At the front of our gripper two side plates end in lugs, each 8.6 mm wide; together they measure 22 mm over their outer faces. Tie them together and give the user's opening stop a home.

Take the lug ends as x = 0 and the piston axis as centre. Each lug has an M3 thread, 6.5 mm deep, 7.5 mm from the axis. The stop is an M5 stud on the axis, locked from outside by a thin nut, 8 mm across flats, that a spanner must reach.

The moving crosshead strikes the stud at every opening stroke with up to 90 N of air force. The gripped part's surface is at x 18.4, and at its outermost setting the stud stands 12.4 mm out of your piece. Some handling damp is likely. 1,000 a year.

Thickness is squeezed from both sides. The stud needs 12.4 mm outside and the part begins at 18.4 mm, so no more than 6 mm is free. I take 5 mm, which gives the M5 thread about six turns and leaves 1 mm before the part.

With 90 N at the middle of a 15 mm span, the section beside the thread sees 90 × 15 / 4 / 15 = 23 MPa. Strength is no problem; thread wear is, because users turn the stud. That is why it is C45 rather than aluminium, milled and nickel plated.

The outline follows the lugs, 22 x 8.6 mm. The two M3 holes are countersunk to 6.3 mm so that the heads lie almost flush. Cap heads would leave only about 0.1 mm beside the nut's corners and keep the spanner off.

The part in OpenSCAD (millimetres):

```openscad
// Bridge. z is the brief's x, with z = 0 on the lug ends; x here runs from lug to lug.

$fn = 96;
eps = 0.01;

EDGE = 0.2;  // edge break
CLEARANCE = 3.2;
THICKNESS = 22;
LUG_WIDTH = 8.6;
BRIDGE_THICKNESS = 5;
BRIDGE_EDGE = 0.3;
BRIDGE_SCREW_Z = 7.5;
BRIDGE_SINK = 6.3;
STUD = 5;

// A hole down from z = 0, with a 45 degree lead at its mouth.
module plain_hole(diameter, depth, lead = EDGE) {
    translate([0, 0, -depth])
        cylinder(d = diameter, h = depth + eps);
    translate([0, 0, -lead])
        cylinder(r1 = diameter / 2, r2 = diameter / 2 + lead + eps, h = lead + eps);
}

module bridge_outline() {
    hull() {
        square([THICKNESS - 2 * EDGE, LUG_WIDTH], center = true);
        square([THICKNESS, LUG_WIDTH - 2 * EDGE], center = true);
    }
}

module bridge_body() {
    hull() {
        linear_extrude(BRIDGE_THICKNESS - BRIDGE_EDGE)
            bridge_outline();
        linear_extrude(BRIDGE_THICKNESS)
            offset(delta = -BRIDGE_EDGE)
                bridge_outline();
    }
}

difference() {
    bridge_body();
    translate([0, 0, BRIDGE_THICKNESS]) {
        plain_hole(STUD, BRIDGE_THICKNESS + eps);
        // 90 degree countersinks
        for (x = [-BRIDGE_SCREW_Z, BRIDGE_SCREW_Z])
            translate([x, 0, 0])
                plain_hole(CLEARANCE, BRIDGE_THICKNESS + eps, (BRIDGE_SINK - CLEARANCE) / 2);
    }
}
```
